Pupils build a robot's tracks from this link, and replace single ones when they break. Distances across are from the track's centreline, heights from the pin line.

- Pins: 1.5 mm steel, 35 mm long, with a countersunk head and below it a 1.7 mm knurl, which ends 1.8 mm from the head's top. Pitch with the track taut: 9.42 mm.
- Wheels: 39 mm across and 10 mm wide, on the centreline. The track must stay on them and give them a level path.
- Sprocket: two 2 mm discs, from 8.5 to 10.5 mm on each side. Their teeth push on a 3.4 mm round at every pin.
- The hinges fold by up to about 39° toward the wheels, where the track leaves the ground.
- Pull 46 N at stall. The robot weighs 6.5 kg loaded.
- It must grip smooth floors and ramps.
- The robot's wall is 25.5 mm from the centreline.
- 414,000 links a year.

With 414,000 a year, a mould is the only sensible way. Acetal suits it: stiff, hard-wearing and smooth on a steel pin. The tool parts on the pin line, and slides from both sides form the bores.

Five knuckles at one end interleave with four fingers of the next link. The knuckle bores are 1.54 mm, where only the pin's knurl grips; the finger bores are 1.7 mm, so the joint turns freely. The fingers are 13.6 mm wide in all and have 1.7 mm of wall beside the bore, so 46 N gives about 2 MPa.

Two openings, 3.5 mm wide, let the sprocket's teeth reach the round knuckles. Two horns rise to 7 mm and stand 10.9 mm apart at their base, to guide the 10 mm wheels. Between them the plate is as high as the knuckles, which makes the path level.

Underneath, a cross bar reaches 3.3 mm below the pin line to bite on the floor, with drafted ribs running up to it. Its grip on smooth floors and ramps is to be tested. The link is 39 mm wide.

The part in CadQuery (millimetres):

```python
"""Track link. Its own pin lies on the y axis, the next link's at x = PITCH; +z is toward the wheels."""

import cadquery as cq

TRACK_W = 39
PIN_D = 1.5
PIN_SEAT_D, PIN_EYE_D = 1.54, 1.7  # as moulded, up to 0.09 wider; the shank slips through its own link's knuckles and turns in the fingers of the link behind
PIN_LEAD_IN = 0.3  # at the bores' outer mouths; the pin's head stops in it
EYE_X = 9.3  # from bore to bore
PITCH = EYE_X + (PIN_SEAT_D + PIN_EYE_D) / 2 - PIN_D  # of the taut track, with the pins' play drawn out
KNUCKLE_R, HINGE_GAP = 1.7, 0.2
SHOE_IN, SHOE_OUT = 1.1, 0.5  # faces of the shoe from the pin line, toward the wheels and toward the ground
PATH_HALF = 5.2  # between the horns the shoe is level with the knuckles, so that the wheels roll on a flat path
KNUCKLES = [(-2.4, 2.4), (6.6, 12.2), (15.6, 17.6)]  # across, mirrored
FINGERS = [(2.6, 6.4), (12.4, 15.4)]
PIN_BORES = [(0, PIN_SEAT_D, KNUCKLES[-1][1]), (EYE_X, PIN_EYE_D, FINGERS[-1][1])]  # x, diameter, y of the outer mouths
TOOTH_HOLE = (7.7, 11.2)
WING_X = (1.3, 7.3)
GATE_RELIEF = (0.6, 2.4)  # depth and width of the notch that clears the next link's gate mark
GROUSER_H, GROUSER_FOOT, GROUSER_TIP, GROUSER_ROOT = 3.3, 1, 1.7, 2.5
GROUSER_HALF, GROUSER_TIP_HALF = 17.5, 16.8
RIB_Y = [(1.6, 3), (7.2, 7.2), (11.7, 11.7), (16.4, 15)]  # at the grouser and at the fingers: the inner and outer ribs splay
RIB_T, RIB_ROOT, RIB_H, RIB_SWEEP = 0.8, 1, 1.1, 4  # the thicker root gives 2 degrees of draft
HORN_Y, HORN_H, HORN_BASE, HORN_TOP, HORN_ROUND = 6.4, 7, (4.4, 1.9), (3.2, 1.2), 1
SIDES = (-1, 1)  # right, left


def both_sides(spans):
    return sorted({*spans, *[(-b, -a) for a, b in spans]})


def block(x0, x1, y0, y1, z0, z1):
    return cq.Workplane("XY").box(x1 - x0, y1 - y0, z1 - z0, centered=False).translate((x0, y0, z0))


def tread_ribs():
    """Drafted ribs that run from the fingers and sweep up to the grouser."""
    start, end, crest = GROUSER_TIP / 2, PITCH - KNUCKLE_R - HINGE_GAP, 0.3 - GROUSER_H
    ribs = cq.Workplane("XY")
    for y0, y1 in [(s * y0, s * y1) for y0, y1 in RIB_Y for s in SIDES]:
        root, tip = [
            [(start, y0 - half), (end, y1 - half), (end, y1 + half), (start, y0 + half)]
            for half in (RIB_ROOT / 2, RIB_T / 2)
        ]
        ribs.add(
            cq.Workplane("XY", origin=(0, 0, -SHOE_OUT))
            .polyline(root).close()
            .workplane(offset=crest + SHOE_OUT)
            .polyline(tip).close()
            .loft(ruled=True)
        )
    below = (
        cq.Workplane("XZ")
        .moveTo(start, crest)
        .lineTo(start, -GROUSER_H)
        .lineTo(PITCH, -GROUSER_H)
        .lineTo(PITCH, -RIB_H)
        .lineTo(RIB_SWEEP, -RIB_H)
        .tangentArcPoint((start, crest), relative=False)
        .close()
        .extrude(TRACK_W / 2, both=True)
    )
    return ribs.combine().cut(below)


clear = KNUCKLE_R + HINGE_GAP
shoe_half = KNUCKLES[-1][1]
link = block(clear, PITCH - clear, -shoe_half, shoe_half, -SHOE_OUT, KNUCKLE_R)
for x0, x1, spans in ((0, clear, KNUCKLES), (PITCH - clear, PITCH, FINGERS), (*WING_X, [(shoe_half, TRACK_W / 2)])):
    for y0, y1 in both_sides(spans):
        link = link.union(block(x0, x1, y0, y1, -SHOE_OUT, KNUCKLE_R))
for y0, y1 in both_sides([TOOTH_HOLE]):
    link = link.cut(block(0, PITCH, y0, y1, -SHOE_OUT, KNUCKLE_R))
link = link.cut(
    block(PITCH - clear - GATE_RELIEF[0], PITCH - clear, -GATE_RELIEF[1] / 2, GATE_RELIEF[1] / 2, -SHOE_OUT, KNUCKLE_R)
)
for y0, y1 in both_sides([(PATH_HALF, TRACK_W / 2)]):  # the shoe is lower beside the wheels' path
    link = link.cut(block(0, PITCH, y0, y1, SHOE_IN, KNUCKLE_R))

grouser = (
    cq.Workplane("XY", origin=(0, 0, -GROUSER_FOOT))
    .rect(GROUSER_ROOT, 2 * GROUSER_HALF)
    .workplane(offset=GROUSER_FOOT - GROUSER_H)
    .rect(GROUSER_TIP, 2 * GROUSER_TIP_HALF)
    .loft(ruled=True)
)
link = link.union(grouser)
for y0, y1 in both_sides(FINGERS):  # room for the fingers of the link behind
    link = link.cut(block(-KNUCKLE_R, KNUCKLE_R, y0 - HINGE_GAP, y1 + HINGE_GAP, -clear, 0))
for x, spans in ((0, KNUCKLES), (PITCH, FINGERS)):
    for y0, y1 in both_sides(spans):
        link = link.union(cq.Workplane("XZ", origin=(x, y1, 0)).circle(KNUCKLE_R).extrude(y1 - y0))
link = link.union(tread_ribs())

# rim of the wing, along its edge and across its end
for y0, y1 in both_sides([(TRACK_W / 2 - RIB_T, TRACK_W / 2)]):
    link = link.union(block(*WING_X, y0, y1, -RIB_H, 0))
for y0, y1 in both_sides([(shoe_half, TRACK_W / 2)]):
    link = link.union(block(WING_X[0], WING_X[0] + RIB_T, y0, y1, -RIB_H, 0))

for s in SIDES:
    horn = (  # guide horn
        cq.Workplane("XY", origin=(PITCH / 2, s * HORN_Y, SHOE_IN))
        .rect(*HORN_BASE)
        .workplane(offset=HORN_H - SHOE_IN)
        .rect(*HORN_TOP)
        .loft(ruled=True)
        .faces(">Z")
        .edges("|Y")
        .fillet(HORN_ROUND)
    )
    link = link.union(horn)

for x, d, mouth in PIN_BORES:
    r = d / 2
    bore = (
        cq.Workplane("XY", origin=(x, 0, 0))
        .polyline([
            (0, -mouth),
            (r + PIN_LEAD_IN, -mouth),
            (r, PIN_LEAD_IN - mouth),
            (r, mouth - PIN_LEAD_IN),
            (r + PIN_LEAD_IN, mouth),
            (0, mouth),
        ])
        .close()
        .revolve(360, (0, 0, 0), (0, 1, 0))
    )
    link = link.cut(bore)

result = link
```
